Under the tip of a quadcopter's arm lies a plate that takes the motor's pull. Spacers rise from it past the arm to the motor's seat, so thrust lifts this plate against the arm's underside.

Positions are from the motor's axis, u outward along the arm:

- the arm's flat lower edge, 9.2 mm wide between its chamfers, runs to u = 14.5;
- a tab on that edge, 6 mm along the arm and 10 mm across, is centred at u = −7;
- an M3 screw enters the arm from below at u = 3.5;
- four M2.5 spacers, 5 mm in diameter, stand at u = −16.5 and 14.5, 8 mm either side of the centreline.

Thrust is 10 N, shared by the spacers. The plate must not turn on the arm. Mass at the tip should be small. Make 4,000 a year, four for each craft.

The pull enters 8 mm from the centreline and the arm's edge supports the plate to 4.6 mm, so the lever is only 3.4 mm. With 5 N a side that is 17 N·mm, and 1.5 mm of phenolic laminate sees under 2 MPa. Thinner sheet would save little on so small a plate. It is routed.

A slot of 6.15 × 10.15 mm fits the arm's tab and stops the plate turning. Its corners are relieved with a 1.1 mm radius so that the tab's corners don't foul. The M3 screw passes a 3.2 mm hole. It holds the plate up during assembly and handling, and carries no thrust, because thrust presses the plate onto the arm. It must still be kept tight in flight: the reliefs leave only 7 mm of the slot's long sides to bear on the tab, so its 0.15 mm of play alone would let the plate turn by 0.15 / 7 = 0.021 rad, about 1.2° either way.

The outline follows the four 2.7 mm spacer holes at 3.2 mm from their centres, which makes it 37.4 × 22.4 mm. The outer edge has a shallow dip.

The model, in build123d:

```python
"""Motor box floor."""

from math import cos, radians, sin, sqrt
from build123d import *

SHEET = 1.5
ARM_SHEET = 5  # one of the two plates that make up the arm, set to each batch as measured: the tab slot follows it
M3_CLEAR = 3.2
M25_CLEAR = 2.7
INSIDE_R = 1.1  # the least inside corner of a routed plate, and the reliefs at tabs and their slots
WHEELBASE = 450
ARM_ANGLE, ARM_OFFSET = 30, 36
MOTOR_U = sqrt((WHEELBASE / 2) ** 2 - (ARM_OFFSET * cos(radians(ARM_ANGLE))) ** 2) - ARM_OFFSET * sin(radians(ARM_ANGLE))
TAB_PLAY = 0.15
LOWER_TAB = 6
TIP_TAB_U = MOTOR_U - 7  # clocks the motor box
TIP_TIE_U = MOTOR_U + 3.5
BOX_INNER, BOX_HALF, BOX_RIM = -16.5, 8, 3.2
BOX_OUTER = 14.5
BOX_SCREWS = [(u, v) for u in (BOX_INNER, BOX_OUTER) for v in (-BOX_HALF, BOX_HALF)]
BOX_DIP, BOX_DIP_HALF = 3.5, 6


def rounded(corners):
    """A polygon through (x, y, radius) corners."""
    with BuildSketch(mode=Mode.PRIVATE) as shape:
        Polygon(*[c[:2] for c in corners], align=None)
        for x, y, r in corners:
            if r:
                fillet(shape.vertices().sort_by_distance((x, y, 0))[0], r)
    face = shape.sketch.face()
    return face if face.normal_at().Z > 0 else -face


def tab_slot(tab):
    """The slot for an arm's tab, with its corners relieved for the cutter."""
    length, width = tab + TAB_PLAY, 2 * ARM_SHEET + TAB_PLAY
    with BuildSketch(mode=Mode.PRIVATE) as slot:
        Rectangle(length, width)
        with GridLocations(length - 1.3 * INSIDE_R, width - 1.3 * INSIDE_R, 2, 2):
            Circle(INSIDE_R)
    return slot.sketch


def motor_box_blank():
    inner, outer, half = BOX_INNER - BOX_RIM, BOX_OUTER + BOX_RIM, BOX_HALF + BOX_RIM
    side = [(inner, half, BOX_RIM), (outer, half, BOX_RIM), (outer, BOX_DIP_HALF, BOX_RIM)]
    outline = rounded(side + [(outer - BOX_DIP, 0, BOX_RIM)] + [(u, -v, r) for u, v, r in reversed(side)])
    with BuildSketch(mode=Mode.PRIVATE) as blank:
        add(outline)
        with Locations(*BOX_SCREWS):
            Circle(M25_CLEAR / 2, mode=Mode.SUBTRACT)
    return blank.sketch


blank, slot = motor_box_blank(), tab_slot(LOWER_TAB)
with BuildPart() as plate:
    with BuildSketch():
        add(blank)
        with Locations((TIP_TAB_U - MOTOR_U, 0)):
            add(slot, mode=Mode.SUBTRACT)
        with Locations((TIP_TIE_U - MOTOR_U, 0)):
            Circle(M3_CLEAR / 2, mode=Mode.SUBTRACT)
    extrude(amount=SHEET)

result = plate.part
```
